When a hand-turned spindle lifts the stem of a vacuum valve, this piece passes the pull from the spindle's head to a circlip in the stem.

- Spindle: 14 mm shaft above a 20 mm head, hardened stainless steel. The piece has to slip on over the shaft from above.
- Stem: 25 mm bore around it.
- Circlip: DIN 472, 25 x 1.2 mm, its underside 3.25 mm above the head's upper face. Leave some end play, at most 0.4 mm.
- Load: about 310 N in use, 2.7 kN when someone forces the valve against its open stop.
- Motion: slow turning by hand, 21 turns a stroke, greased.
- Air, 150 °C at bake-out.

The head turns and the circlip doesn't, so something between them must slide under load without seizing on stainless steel. Tin bronze CuSn12 does that with grease, and a plain turned ring is enough.

It is 3 mm thick, which leaves 0.25 mm of end play. The bore is 14.1 mm and the outside 24.94 mm, so the ring slips over the shaft and is free to turn in the stem.

The face towards the head has 0.5 mm chamfers at bore and rim; the inner one clears the corner where shaft meets head. Contact runs from 15.1 to 20 mm diameter, or 135 mm², so the forced 2.7 kN gives 20 MPa.

The upper face keeps its full width out to the rim. It therefore loads the circlip close to its groove, where the clip bends least.

CAD program (FreeCAD, mm):

```python
"""Thrust washer."""

import FreeCAD as App
import Part
from FreeCAD import Vector

EDGE = 0.5
SLIP = 0.1  # play of the bore on the shaft
RUN = 0.06  # play of running fits
WASHER_T = 3
SOCKET_D = 25
THREAD_D = 14

bore, rim = (THREAD_D + SLIP) / 2, (SOCKET_D - RUN) / 2
washer = Part.makeCylinder(rim, WASHER_T).cut(Part.makeCylinder(bore, WASHER_T))
washer = washer.makeChamfer(EDGE, [e for e in washer.Edges if e.CenterOfMass.z < EDGE])

result = washer
Part.show(result)
```
